- One of sixteen equal, see-through panels that make up an umbrella's canopy; 3.2 million a year.
- Datum: the shaft's axis, at the height of the flat crown.
- The panel spans 22.5° from rib to rib. In the plane of a rib the film passes through these points (radius, drop in mm): 21, 0; 98, 16; 252, 66; 387, 168; and the rim at 477, 293.
- At the crown the panels are joined to a clear PP disc, 36 mm across. A cap 16 mm across stands on that disc and must not rest on a seam.
- Each panel is joined to both its neighbours. No water may pass the joint.
- At the rim the panel is welded to a PP tip, 4.6 mm thick, on the end of each of its two ribs. A fabric tape of 0.2 mm is folded round the edge and sewn on.
- The film is folded and rolled after each use, and must lie smoothly when taut.

The joints must be tight, so there can be no needle holes: the panels are welded. Only the tape is sewn, within 6 mm of the rim, where the water drips off. Clear PP film of 0.1 mm, standing for softer POE, rolls up easily and welds to the PP disc.

The panel curves only from crown to rim and stays straight from rib to rib. It can therefore be cut flat on a steel-rule die and needs no forming. In the dome its curve follows the ribs, with radii of 560, 380 and 780 mm after a short 20 mm bend at the crown.

One long edge carries 4 mm extra, which laps over the next panel for the weld. The other edge is plain, so all sixteen are alike. At the rim the panel is about 190 mm wide with its lap.

The point is cut off at a radius of about 8.4 mm, just outside the cap. That leaves over 9 mm to weld on the disc, and no seam under the cap.

The model, in OpenSCAD:

```openscad
// Panel, drawn in its place on the open umbrella: Z is the shaft's axis, and the flat crown lies at Z = 749.5, not at 0.

$fn = 96;
BEND_STEPS = $fn / 2;  // facets along each bend

LENGTH = 820;
RIBS = 16;
PITCH = 360 / RIBS;
NOTCH_Z = 747;
NOTCH_R = 12;
NOTCH_TOP = 2.2;
RIB_SLOPE = -10;
RIB_LEGS = [[87, 580, -15], [10, 400, -24], [2, 800, -9], [31, 0, 0]];  // straight, then radius and angle of the bend
TIP_D = 4.6;
TIP_RIM = 13;
TIP_SOCKET = 15;
FILM_T = 0.1;
FILM_RADII = [20, 560, 380, 780];
BINDING_T = 0.2;
// the seam's lap and height over the rib's line, and the flat round the cap
LAP = 4;
FILM_LIFT = 2;
CROWN_R = 8.5;
BRIM_R = 21;
PATCH_T = 0.3;

function polar(length, angle) = length * [cos(angle), sin(angle)];

function slope(a, b) = atan2(b.y - a.y, b.x - a.x);

// Start, end and heading of each straight of a bent wire or strip; legs are [straight, radius, angle].
function course(legs, at = [0, 0], heading = 0, i = 0) =
    i == len(legs) ? [] :
    let (
        radius = legs[i][1],
        angle = legs[i][2],
        end = at + polar(legs[i][0], heading),
        next = end + polar(2 * radius * sin(abs(angle) / 2), heading + angle / 2)
    )
    concat([[at, end, heading]], course(legs, next, heading + angle, i + 1));

// Points between p and q on the arc that turns from heading a to heading b.
function bend(p, q, a, b) =
    let (half = (b - a) / 2, diameter = norm(q - p) / sin(half))
    [for (k = [1 : BEND_STEPS - 1])
        let (turn = half * k / BEND_STEPS)
        p + polar(diameter * sin(turn), a + turn)];

// One edge of a bent strip, at a distance to the left of its middle line.
function edge(straights, side) =
    let (lines = [for (s = straights)
        [s[0] + polar(side, s[2] + 90), s[1] + polar(side, s[2] + 90), s[2]]])
    [for (i = [0 : len(lines) - 1])
        each concat(
            [lines[i][0], lines[i][1]],
            i < len(lines) - 1
                ? bend(lines[i][1], lines[i + 1][0], lines[i][2], lines[i + 1][2])
                : []
        )];

function reversed(list) = [for (i = [len(list) - 1 : -1 : 0]) list[i]];

// Closed outline of a bent strip about its middle line.
module profile(straights, thickness) {
    polygon(concat(
        edge(straights, thickness / 2),
        reversed(edge(straights, -thickness / 2))
    ));
}

NOTCH = [NOTCH_R, NOTCH_Z];
RIB_RUN = course(RIB_LEGS, NOTCH, RIB_SLOPE);
RIB_END = RIB_RUN[len(RIB_RUN) - 1];
TIP_SLOPE = RIB_END[2];
TIP = RIB_END[1] - polar(TIP_SOCKET, TIP_SLOPE);
PATCH_Z = NOTCH_Z + NOTCH_TOP;
FERRULE_Z = PATCH_Z + PATCH_T;

// Start and legs of a panel's middle line; its edges lie on the disc at the crown, along the ribs, and on the tips at the ribs' ends.
function film_course() =
    let (
        start = [CROWN_R, FERRULE_Z + FILM_T / 2],
        brim = [BRIM_R, FERRULE_Z + FILM_T / 2],
        rim = TIP + polar(TIP_RIM, TIP_SLOPE)
            + polar(TIP_D / 2 + BINDING_T + FILM_T / 2, TIP_SLOPE + 90),
        over = [for (i = [0 : 2])
            [RIB_RUN[i][1] + polar(FILM_LIFT, RIB_RUN[i][2] + 90), RIB_RUN[i][2]]],
        lines = [
            [start, 0],
            [brim, slope(brim, over[0][0])],
            over[1],
            over[2],
            [rim, TIP_SLOPE]
        ],
        corners = [for (i = [0 : len(lines) - 2])
            let (p = lines[i][0], a = lines[i][1], q = lines[i + 1][0], b = lines[i + 1][1])
            p + polar(((q - p) * polar(1, b + 90)) / sin(a - b), a)],
        points = [for (p = concat([start], corners, [rim])) [p.x * cos(PITCH / 2), p.y]],
        slopes = [for (i = [0 : len(points) - 2]) slope(points[i], points[i + 1])],
        bends = concat(
            [for (i = [0 : len(FILM_RADII) - 1]) [FILM_RADII[i], slopes[i + 1] - slopes[i]]],
            [[0, 0]]
        ),
        backs = concat([0], [for (b = bends) b[0] * tan(abs(b[1]) / 2)])
    )
    [
        points[0],
        [for (i = [0 : len(bends) - 1])
            [norm(points[i + 1] - points[i]) - backs[i] - backs[i + 1], bends[i][0], bends[i][1]]]
    ];

FILM = film_course();
FILM_START = FILM[0];
FILM_LEGS = FILM[1];
FILM_PATH = course(FILM_LEGS, FILM_START);
RIM = FILM_PATH[len(FILM_PATH) - 1][1];

module gore() {
    linear_extrude(height = LENGTH)
        polygon([
            [0, 0],
            polar(LENGTH, -PITCH / 2),
            polar(LENGTH, PITCH / 2) + [0, LAP],
            [0, LAP]
        ]);
}

module strip() {
    intersection() {
        rotate([90, 0, 0])
            linear_extrude(height = RIM.x, center = true)
                profile(FILM_PATH, FILM_T);
        gore();
    }
}

strip();
```
